A flat acrylic tank has a mist well below and a water-sealed relief trap above, behind one screwed lid. This part seals the lid to the tank. Sizes in mm, back and up from the well's lower front corner.
- Well: 0 to 240, 0 to 112. Trap: 106 to 240, 122 to 288. Pocket corners have radius 7.
- Partitions, each joining the top of its room: 24 to 34 from height 16 up; 146 to 156 from height 138 up. No gas may cross them under the lid.
- A solid block fills the trap's lower rear corner: 172 to 240, up to 208.
- The seat reaches 6 beyond the rooms, corners radius 10, and lies 2.8 below the lid.
- Water and 1 kPa of gas; lid removed for cleaning.
- 80 a year.

Gas that crept over a partition would bypass the water seal, so the gasket has to cover the partitions as well as the rim. I make it one piece, cut from closed-cell sponge sheet. Separate strips would leave joints exactly where the rooms meet. The sheet is self-adhesive on the tank's side and sticks to the seat: the strips over the partitions are free at their lower ends, and could otherwise slip aside while the lid goes on.

Sheet of 4 mm in the 2.8 mm gap is squeezed by 30%. At about 25 kPa it presses far harder than the 1 kPa of gas and the little water behind it, yet gently enough for a flat lid.

The outline stays 0.5 mm inside the seat's edge, which leaves a rim 5.5 mm wide. Webs over the partitions and between the rooms are 10 mm wide, so they don't tear when the lid comes off. Over the solid block only a 6 mm border is needed. Cutting out the 56 × 74 mm middle takes about 100 N off the lid and its screws.

The part in CadQuery (millimetres):

```python
"""Tank gasket. x runs back and y up, with the well's lower front corner at (356, 92); the face at z = 4 sticks to the tank."""

import cadquery as cq

SEAL_T = 4
TANK_REBATE = 6
WELL, TRAP = (356, 596, 92, 204), (462, 596, 214, 380)
DIVIDERS = [(380, 390, 108, WELL[3]), (502, 512, 230, TRAP[3])]  # water seals the filling leg and the trap under these
TRAP_STEP = (528, TRAP[1], TRAP[2], 300)  # the solid block in the trap's lower rear corner


def span(x0, x1, y0, y1):
    return cq.Workplane("XY").box(x1 - x0, y1 - y0, SEAL_T, centered=False).translate((x0, y0, 0))


def grown(room, by):
    x0, x1, y0, y1 = room
    return x0 - by, x1 + by, y0 - by, y1 + by


def tank_outline(grow):
    return span(*grown(WELL, grow)).union(span(*grown(TRAP, grow))).edges("|Z").fillet(10)


def rounded_pocket(pocket):
    return (
        pocket.edges("|Z")
        .filter(lambda e: round(e.Center().y) in WELL[2:] + TRAP[2:] or round(e.Center().x) == TRAP[1])
        .fillet(7)
    )


well_pocket = rounded_pocket(span(*WELL).cut(span(*DIVIDERS[0])))
trap_pocket = rounded_pocket(span(*TRAP).cut(span(*DIVIDERS[1])).cut(span(*TRAP_STEP)))
step_opening = span(*grown(TRAP_STEP, -TANK_REBATE)).edges("|Z").fillet(5)

result = (
    tank_outline(TANK_REBATE - 0.5)
    .cut(well_pocket)
    .cut(trap_pocket)
    .cut(step_opening)
)
```
